- Ties the two bars of a robot's upper arm together, so that the driven bar takes the other along.
- Bars: 12 mm wide, 3 mm thick, inner faces 18.4 mm apart.
- Slots in both bars, measured from the shoulder axis: 12.2 mm long centred at 26 mm, 16.2 mm long centred at 62 mm; all 3.2 mm wide.
- Screw holes of 3.2 mm: at 48.5 mm in the left bar and 37 mm in the right.
- Room along the bars: from 15 mm, where a servo horn ends, to 76 mm.
- Up to 0.12 N m about the shoulder passes from one bar to the other.
- The bars must come off again for repair.
- Annual need: 5.

Torque passes between the bars as a pair of forces on the tabs: 0.12 N m over the 36 mm between tab centres is 3.3 N. Tabs in slots carry that easily, so the screws only pull the joint together.

The part is a 54 × 18.4 mm plate of 3 mm acrylic, cut by laser, with two tabs on each long edge. Each edge also has a T-slot for an M3×12 screw and a captive nut, 4 mm in. After 3 mm of bar the screw reaches 9 mm into the plate, so the slot is 9.5 mm deep. That is more than half the width: two slots facing each other would meet and cut the plate in two. The bars' holes are staggered by 11.5 mm, which leaves 8.3 mm between the shanks' slots. The slot ends are rounded by 1 mm against cracks.

A 4 × 9 mm window lies between the first pair of tabs.

CAD program (build123d, mm):

```python
"""Web."""

from build123d import *

T = 3  # acrylic sheet; set it to the sheet's measured thickness, and the tabs' reach and the web's width follow
PLAY = 0.2  # of a tab in its slot
SIDE_PLAY = 0.1  # on each face of a plate that turns against the next; the web is fixed to its bars, but the gripper's width allows for it
LEAD_IN = 0.5  # chamfer on the end of a tab
CLEAR = 3.2  # an M3 screw passes it
NUT_AF, NUT_H = 5.5, 2.4  # ISO 4032 M3
NUT_DEPTH = 4  # from a plate's edge to its captive nut
BOLT_DEPTH, BOLT_SLOT_R = 9.5, 1  # slot for the shank of an M3x12, rounded against cracks
SERVO_W = 12.4
WEB_FROM, WEB_TO = 17.5, 71.5
WEB_TABS = ((26, 12), (62, 16))  # middle, length
WEB_SCREW_LEFT, WEB_SCREW_RIGHT = 48.5, 37
WEB_WINDOW = (26, 4, 9)  # place, along, across
MOUNT_Y = SERVO_W / 2 + PLAY / 2
RIM = T - SIDE_PLAY  # of the gripper, outside the mount on each side of its servo
GRIP_W = 2 * (MOUNT_Y + T + RIM)  # across the gripper, and as much across the upper arm, over both bars
WEB_W = GRIP_W - 2 * T


def tab(length, at, angle):
    """A tab that stands one sheet thickness out from an edge, toward angle."""
    half = length / 2
    with Locations(Location(at, angle)):
        Polygon((-1, -half), (T - LEAD_IN, -half), (T, LEAD_IN - half), (T, half - LEAD_IN), (T - LEAD_IN, half), (-1, half), align=None)


def nut_slot(at, angle):
    """A T-slot for an M3x12 and its nut, from an edge toward angle."""
    with Locations(Location(at, angle)):
        RectangleRounded(2 * BOLT_DEPTH, CLEAR, BOLT_SLOT_R, mode=Mode.SUBTRACT)
        with Locations((NUT_DEPTH, 0)):
            Rectangle(NUT_H + PLAY, NUT_AF + PLAY, align=(Align.MIN, Align.CENTER), mode=Mode.SUBTRACT)


with BuildPart() as web:
    with BuildSketch():
        with Locations(((WEB_FROM + WEB_TO) / 2, 0)):
            Rectangle(WEB_TO - WEB_FROM, WEB_W)
        for x, length in WEB_TABS:
            tab(length, (x, WEB_W / 2), 90)
            tab(length, (x, -WEB_W / 2), -90)
        nut_slot((WEB_SCREW_LEFT, -WEB_W / 2), 90)
        nut_slot((WEB_SCREW_RIGHT, WEB_W / 2), -90)
        with Locations((WEB_WINDOW[0], 0)):
            Rectangle(*WEB_WINDOW[1:], mode=Mode.SUBTRACT)
    extrude(amount=T)

result = web.part
```
